- A perforated steel guard surrounds a glass vacuum jar and is lifted with it by hand. This part is the guard's lower rim: it covers the mesh's cut edge and joins the mesh to a stiff inner hoop.
- Datum: the guard's axis, and the mesh's lower edge, 33 mm above the chamber floor when down.
- Mesh: 335 mm outside diameter, with a plain margin of about 9 mm below its first holes.
- Hoop: 335 mm outside diameter, from the datum to 15 mm below.
- Four M6 screws pass outward from the hoop, 7 mm below the datum, at 45°, 135°, 225° and 315° from the lift's side.
- On that side, a bar hollowed to 338 mm diameter is drawn against the rim by an M6 screw 7.5 mm below the datum.
- Load: 70 N of glass, plus 135 N if its gasket sticks, from hoop to mesh.
- Hands touch it daily. 40 a year.

Mesh and hoop share an outside diameter of 335 mm, and the lift's bar is hollowed to 338. A strip of (338 − 335)/2 = 1.5 mm fills that step exactly. Strength does not decide it: 205 N over a section of 1057 × 1.5 mm is 0.13 MPa.

The strip is 25 mm high. It laps the mesh by 8 mm, which stays within the plain margin and leaves no half-covered holes. It covers the hoop's 15 mm, and ends 2 mm below it.

I laser cut the strip from 304 with its five holes, roll it and butt weld the ends. Cutting the holes in the flat saves a drilling jig. They are 6.6 mm, so the M6 screws pass freely and their thrust goes to the hoop, not to thin sheet.

Stainless steel needs no paint that could chip near a vacuum seal. The band is polished, since hands and eyes meet it at every run. A square laser-cut edge can cut a hand, so the rims' exposed corners are rounded to 0.5 mm before the polish: both at the lower rim, which leaves 0.5 mm of flat between them, and the outer one at the upper rim. The upper rim's inner corner lies against the mesh and stays square.

The model, in FreeCAD:

```python
"""Guard band. z = 0 is its own lower edge, 17 mm below the mesh's; the lift's side is at 220 degrees from +x."""

import FreeCAD as App
import Part
from FreeCAD import Vector
import math

GUARD_D = 338
BAND_H = 25
BAND_T = 1.5
RIM_R = 0.5  # on the corners that hands can reach
MESH_R = GUARD_D / 2 - BAND_T
MESH_LAP = 8
PAD_A, PADS_ROUND, BAND_SCREW_H, BAND_HOLE = 175, 4, 10, 6.6
HOOP_HS = (2, BAND_H - MESH_LAP)
LIFT_WAY = 40

SPINE_A = LIFT_WAY + 180
# Each hole is (angle, z)
PADS = [(PAD_A + 360 * k / PADS_ROUND, BAND_SCREW_H) for k in range(PADS_ROUND)]
SPINE_HOLE = (SPINE_A, sum(HOOP_HS) / 2)
BAND_HOLES = [*PADS, SPINE_HOLE]


def hole(d, r0, r1, angle, z):
    """A radial cylinder from r0 to r1, to be cut away."""
    a = math.radians(angle)
    out = Vector(math.cos(a), math.sin(a), 0)
    return Part.makeCylinder(d / 2, r1 - r0, out * r0 + Vector(0, 0, z), out)


band = Part.makeCylinder(GUARD_D / 2, BAND_H).cut(Part.makeCylinder(MESH_R, BAND_H))
# The upper rim's inner corner lies against the mesh and stays square
rims = [edge for edge in band.Edges if isinstance(edge.Curve, Part.Circle)]
exposed = [edge for edge in rims if edge.Curve.Radius > MESH_R + BAND_T / 2 or edge.Curve.Center.z < BAND_H / 2]
band = band.makeFillet(RIM_R, exposed)
band = band.cut([hole(BAND_HOLE, GUARD_D / 2 - 3, GUARD_D / 2 + 1, angle, z) for angle, z in BAND_HOLES])

result = band
Part.show(result)
```
